- Needed: 200 a year, one per robot, to hold a 6.8 kg battery down on the floor plate.
- Datum: top of the plate, under the middle of the hold-down; x across the battery.
- Battery: 170 wide, top at z = 140.2, in a tray 175.4 wide.
- A foam pad, 160 × 36 and 6 thick, goes on top of the battery. It must be squeezed to 4 and then pushes up with about 150 N.
- Plate threads: M5 at x = ±103, y = ±11.
- Posts begin at y = 25. A battery socket begins at y = −47 on one side.
- An electronics tray lies above, its underside at z = 152.
- Indoors and dry. The battery is removed only for service.

The pad's 150 N is more than twice the battery's weight, and it sets the thickness. With the top taken as a freely supported beam 180 long and 40 wide, the moment is 150 × 180 / 8 = 3,375 N mm. In 2.28 mm sheet that gives 97 MPa. In 1.21 mm it would be about 345 MPa, and mild sheet would stay bent.

The part is one galvanised strip, cut by laser and bent four times into a hat. Its inside is 180 wide, clearing the tray by 2.3 mm a side, and 144.2 high, which squeezes the pad to 4. The top face reaches 146.5, below the electronics tray.

A width of 40 fits between posts and socket, with 5 mm to the posts. Each foot is 22 long and takes two M5 screws, reached from above.

The model, in build123d:

```python
"""Battery strap."""

from build123d import *

SKIN = 1.21
MEDIUM = 2.28
FLOOR_T = 4.76
CLEAR = {3: 3.4, 4: 4.5, 5: 5.5, 6: 6.6}  # clearance holes, ISO 273
SHELL_Z = 75
FLOOR_Z = SHELL_Z + FLOOR_T
BATTERY = (170, 230, 135)
MAT_T = 4
STRAP_GAP = 4
STRAP_W = 40
STRAP_X = 90
STRAP_FOOT = 22
STRAP_HOLES = (206, 22)
BATTERY_Z = FLOOR_Z + SKIN + MAT_T
STRAP_Z = BATTERY_Z + BATTERY[2] + STRAP_GAP


def grid(dx, dy, x=0, y=0):
    return [(x + i * dx / 2, y + j * dy / 2) for j in (-1, 1) for i in (-1, 1)]


def beside(points, distance):
    """The polyline that runs at a distance to the left of the given one."""
    points = [Vector(p) for p in points]
    lefts = [Vector(0, 0, 1).cross((b - a).normalized()) for a, b in zip(points, points[1:])]
    return [p + (m + n) * (distance / (1 + m.dot(n))) for p, m, n in zip(points, [lefts[0], *lefts], [*lefts, lefts[-1]])]


def folded(points, t):
    """Section of a folded strip: one face follows the points, the metal lies to their left, the inside radius is one thickness."""
    near, far = [Vector(p) for p in points], beside(points, t)
    with BuildSketch(mode=Mode.PRIVATE) as section:
        Polygon(*[(p.X, p.Y) for p in near + far[::-1]], align=None)
        for k in range(1, len(near) - 1):
            turns_left = (near[k] - near[k - 1]).cross(near[k + 1] - near[k]).Z > 0
            for corner, outside in ((near[k], turns_left), (far[k], not turns_left)):
                fillet(section.vertices().sort_by_distance(corner)[0], 2 * t if outside else t)
    return section.sketch


toe, high = STRAP_X + STRAP_FOOT, STRAP_Z - FLOOR_Z
with BuildPart() as part:
    with BuildSketch(Plane.XZ):
        add(folded([(-toe, 0), (-STRAP_X, 0), (-STRAP_X, high), (STRAP_X, high), (STRAP_X, 0), (toe, 0)], MEDIUM))
    extrude(amount=STRAP_W / 2, both=True)
    with Locations(*grid(*STRAP_HOLES)):
        Hole(CLEAR[5] / 2, 2 * MEDIUM)

result = part.part
```
